This arm carries one motor of a folding toy quadcopter. Datum: the vertical pivot axis, z 0 at the seam with a cover below, x forward with the arm folded, y outward.

- Motor axis at (83.3, 12.7), base at z 3.6, three M1.6 threads on an 11 mm circle. The 18.8 mm bell spins from 3 mm above the base. Three 0.8 mm leads run to the pivot.
- The arm hangs under a 1.1 mm shelf, underside at z 6.1, with an 8.85 mm hole. A 0.5 mm ring on the shelf, top at z 7.7, carries the disc.
- A retaining disc seats at z 7.8: two 1.4 mm self-tapping screws 2.9 mm either side of the axis, in line with the motor; a 2.6 mm lead hole; two 1.35 mm locating holes, blind and 1.2 mm deep from below, at radius 2.65, 65 deg either side of the direction away from the motor.
- Cover screws at (14.5, 5.9) and (48, 9.5). Its towers meet the motor's floor at z 2.65. It has no openings for air.
- Swing 120 deg between walls; 10 N by hand at the motor.
- 200,000 a year.

The hand load decides the root: 10 N at 84 mm is 0.84 N m, far more than thrust.

I mould the arm in ABS as a channel with 0.95 mm walls, open below. The core forms the inside, and the leads are laid in before the cover goes on.

The beam is 5 mm high and the root 6 mm, which leaves 0.1 mm under the shelf. An 8.6 mm journal rises through the shelf's hole to the disc, bored 2.6 mm for the leads. Under it the root's roof is 2.1 mm thick, and two curved cross walls stiffen the channel there, so the journal holds when a hand forces the arm against a stop. They end at z 2.5 and the leads pass below. The outer wall is at radius 12.3, which leaves about 1 mm of steel in the core between it and the boss of the nearer cover screw. At radius 13 that blade of steel would be only 0.3 mm thick, too thin to last.

Two 1.2 mm pegs let the disc seat one way only.

At the far end a cup surrounds the motor. Its rim stands at z 7.8, 1.2 mm above the bell's lower edge, with about 0.4 mm of clearance all round. Holes in its floor pass the screws and the leads. Two more, 4.2 mm across, are for cooling air. They open into a space that the cover shuts, so as it stands none flows through. I ask the cover's designer for a 4 mm hole under each, at (86.1, 18.9) and (87.3, 7.2), before the cover is made.

CAD program (FreeCAD, mm):

```python
"""Rear left arm."""

import math
import FreeCAD as App
import Part
from FreeCAD import Vector

ARM_WALL = 0.95
DRAFT = math.tan(math.radians(1))
SMALL = 1.4  # self-tapping screws
PILOT = {SMALL: 1.1}
BOSS = {SMALL: 3.2}
SHELF = 1.1  # the plates that the arms hang from
ROOT_H, BEAM_H, BEAM_EDGE, ROOT_R = 6, 5, 2.2, 6.6
END_PLAY = 0.1
ROOT_ROOF = 2.1
CROSS_WALLS, CROSS_WALL_T, CROSS_WALL_Z = (6.4, 12.3), 1.3, 2.5  # radii about the pivot, the outer one 1 mm clear of a screw's boss; the leads pass under them
JOURNAL_D = 8.6
JOURNAL_BORE = 2.6
POD_R, POD_FLOOR, POD_RIM = 10.9, 3.6, 7.8
REAR = dict(motor=(83.3, 12.7),
            plan=[(-4.5, 4.5, 2.6), (-1.2, -6.5, 2.6), (15.5, 0.9, 10), (78, 7.5, 2.6), (77, 16.7, 2.6), (10, 9.8, 10)],
            step=((22, 11), (19, 1.3)), screws=[(14.5, 5.9), (48, 9.5)])
DISC_SCREW_R = 2.9
RING_H = 0.5
PEG_R, PEG_AT, PEG_D, PEG_H = 2.65, 65, 1.2, 1  # on the journal: the disc seats only one way up and one way round
DISC_Z = ROOT_H + SHELF + RING_H + 2 * END_PLAY
BELL_D = 18.8
MOUNT_PCD = 11


def polar(r, degrees, z=0):
    return Vector(r * math.cos(math.radians(degrees)), r * math.sin(math.radians(degrees)), z)


def belt(circles, z):
    """The outline that runs anticlockwise round circles (x, y, r); a negative r is a hollow corner."""
    runs, edges = [], []
    following = circles[1:] + circles[:1]
    for (x0, y0, r0), (x1, y1, r1) in zip(circles, following):
        out = polar(1, math.degrees(math.atan2(y1 - y0, x1 - x0) - math.acos((r0 - r1) / math.hypot(x1 - x0, y1 - y0))))
        runs.append((Vector(x0, y0, z) + out * r0, Vector(x1, y1, z) + out * r1))
    for (start, end), (onward, _), (x, y, r) in zip(runs, runs[1:] + runs[:1], following):
        edges.append(Part.LineSegment(start, end).toShape())
        if (onward - end).Length > 1e-6:
            centre = Vector(x, y, z)
            middle = centre + ((end - centre) + (onward - centre)).normalize() * abs(r)
            edges.append(Part.Arc(end, middle, onward).toShape())
    return Part.Wire(edges)


def outline(corners, z, inset=0):
    """The outline through anticlockwise corners (x, y, radius), moved in by inset."""
    circles = []
    for before, (x, y, r), after in zip(corners[-1:] + corners[:-1], corners, corners[1:] + corners[:1]):
        u = Vector(x - before[0], y - before[1], 0).normalize()
        v = Vector(after[0] - x, after[1] - y, 0).normalize()
        side = math.copysign(1, u.cross(v).z)
        r = side * max(r - side * inset, 0.2) if r else 0
        centre = Vector(x, y, 0) + Vector(-u.y - v.y, u.x + v.x, 0) * ((inset + r) / (1 + u.dot(v)))
        circles.append((centre.x, centre.y, r))
    return belt(circles, z)


def stack(*levels):
    """A solid through levels (corners, z, inset)."""
    return Part.makeLoft([outline(*level) for level in levels], True, True)


def prism(corners, wide, narrow, inset=0, lean=DRAFT, at=None):
    """A drafted solid from its wide end to its narrow end; the corners hold at level at, or at the wide end."""
    way, at = math.copysign(lean, narrow - wide), wide if at is None else at
    return stack(*[(corners, z, inset + (z - at) * way) for z in sorted((wide, narrow))])


def cone(at, z0, d0, z1, d1, seam=180):
    """A cone or cylinder between two levels, with its seam edge at the angle seam."""
    (z0, d0), (z1, d1) = sorted(((z0, d0), (z1, d1)))
    foot, up = Vector(at[0], at[1], z0), Vector(0, 0, 1)
    if d0 == d1:
        solid = Part.makeCylinder(d0 / 2, z1 - z0, foot, up)
    else:
        solid = Part.makeCone(d0 / 2, d1 / 2, z1 - z0, foot, up)
    return solid.rotated(foot, up, seam)


def pin(at, z0, z1, d):
    return cone(at, z0, d, z1, d)


def post(at, root, tip, d):
    """A drafted boss, or the core of a drafted hole, d across at its tip."""
    return cone(at, root, d + 2 * DRAFT * abs(tip - root), tip, d)


def top_edges(solid):
    return max(solid.Faces, key=lambda f: f.CenterOfMass.z).Edges


def tongue_heading(arm):
    """The direction from the pivot away from the motor, in degrees; the disc's screws and pegs are set out from it."""
    return math.degrees(math.atan2(-arm["motor"][1], -arm["motor"][0]))


def toward_root(arm):
    """The direction from the motor along the beam, in degrees."""
    (x0, y0), (x1, y1) = arm["motor"], arm["screws"][0]
    return math.degrees(math.atan2(y1 - y0, x1 - x0))


def motor_screws(arm):
    return [Vector(*arm["motor"], 0) + polar(MOUNT_PCD / 2, toward_root(arm) + a) for a in (60, 180, 300)]


def disc_screws(arm):
    return [polar(DISC_SCREW_R, tongue_heading(arm) + a) for a in (0, 180)]


def arm_skin(arm, inset):
    """A left arm's skin, or the channel that lies inset in it. Origin: on the pivot, at the cover's seam."""
    def barrel(at, r, top, seam=180):
        return cone(at, -inset, 2 * (r - inset + inset * DRAFT), top, 2 * (r - inset - top * DRAFT), seam)

    beam = prism(arm["plan"], -inset, BEAM_H - inset, inset, at=0)
    beam = beam.makeFillet(BEAM_EDGE - inset, top_edges(beam))
    a, b = (Vector(*p, 0) for p in arm["step"])
    along = (b - a).normalize()
    back = Vector(along.y, -along.x, 0) * 45
    corners = [(p.x, p.y, 0) for p in (b + along * 25, a - along * 25, a - along * 25 + back, b + along * 25 + back)]
    step = prism(corners, -2, ROOT_H + 1, 1.1 * inset, 0.3, ROOT_H)
    root = stack((arm["plan"], -inset, inset - inset * DRAFT),
                 (arm["plan"], ROOT_H - inset - 0.4, inset + (ROOT_H - inset - 0.4) * DRAFT),
                 (arm["plan"], ROOT_H - inset, inset + 0.5))
    skin = beam.cut(step).fuse(root.common(step)).removeSplitter()
    skin = skin.fuse(barrel((0, 0), ROOT_R, ROOT_H - inset, 0)).removeSplitter()
    if inset:
        skin = skin.cut(pin(arm["motor"], POD_FLOOR - inset, POD_RIM, 2 * (POD_R - ARM_WALL + inset)))
        return skin.fuse(barrel(arm["motor"], POD_R, POD_FLOOR - inset)).removeSplitter()
    return skin.fuse(barrel(arm["motor"], POD_R, POD_RIM)).removeSplitter()


def left_arm(arm):
    motor = arm["motor"]
    piece = arm_skin(arm, 0).cut(arm_skin(arm, ARM_WALL)).cut(post(motor, POD_RIM, POD_FLOOR, BELL_D + 0.7))

    piece = piece.fuse(pin((0, 0), ROOT_H, DISC_Z - 0.3, JOURNAL_D).fuse(cone((0, 0), DISC_Z - 0.3, JOURNAL_D, DISC_Z, JOURNAL_D - 0.5)))
    for at in (polar(PEG_R, tongue_heading(arm) + a) for a in (PEG_AT, -PEG_AT)):
        piece = piece.fuse(pin(at, DISC_Z, DISC_Z + PEG_H - 0.3, PEG_D).fuse(cone(at, DISC_Z + PEG_H - 0.3, PEG_D, DISC_Z + PEG_H, PEG_D - 0.4)))
    piece = piece.removeSplitter()

    core = arm_skin(arm, 0.6)
    roof = cone((0, 0), ROOT_H - 0.5, 20, ROOT_H - ROOT_ROOF, 2 * ROOT_R).common(core)  # carries the journal when a hand forces the arm on its stop
    piece = piece.fuse(roof).removeSplitter()
    for r in CROSS_WALLS:
        wall = post((0, 0), ROOT_H, CROSS_WALL_Z, 2 * r + CROSS_WALL_T).cut(post((0, 0), CROSS_WALL_Z, ROOT_H, 2 * r - CROSS_WALL_T - 0.1))
        piece = piece.fuse(wall.common(core)).removeSplitter()
    bosses = [post(at, ROOT_H - 0.5, 3, BOSS[SMALL] - 0.3) for at in disc_screws(arm)]
    bosses += [post(at, (BEAM_H if k else ROOT_H) - 0.6, 0.5, BOSS[SMALL]) for k, at in enumerate(arm["screws"])]
    piece = piece.multiFuse(bosses).removeSplitter()

    holes = [pin((0, 0), 2, DISC_Z, JOURNAL_BORE)]
    holes += [pin(at, 3, DISC_Z, PILOT[SMALL]) for at in disc_screws(arm)]
    holes += [pin(at, 0.5, 4.15, PILOT[SMALL]) for at in arm["screws"]]
    holes.append(pin(arm["screws"][0], ROOT_H - 0.9, ROOT_H, 1.8))

    floor = POD_FLOOR - ARM_WALL
    centre = Vector(*motor, 0)
    holes += [pin(at, floor, POD_FLOOR, 2 * 0.9) for at in motor_screws(arm)]
    holes.append(pin(motor, floor, POD_FLOOR, 2 * 2))
    slot = Part.makeBox(4.6, 3.2, ARM_WALL, Vector(6.9 - 4.6 / 2, -3.2 / 2, floor))  # the motor's leads
    slot = slot.makeFillet(1, [e for e in slot.Edges if e.BoundBox.ZLength > ARM_WALL / 2])
    holes.append(slot.rotated(Vector(0, 0, 0), Vector(0, 0, 1), toward_root(arm)).translated(centre))
    for a in (120, 240):  # air for the windings; flows only once the cover has a 4 mm hole under each
        holes.append(pin(centre + polar(6.8, toward_root(arm) + a), floor, POD_FLOOR, 2 * 2.1))
    for hole in holes:
        piece = piece.cut(hole)
    return piece.removeSplitter()


result = left_arm(REAR)
Part.show(result)
```
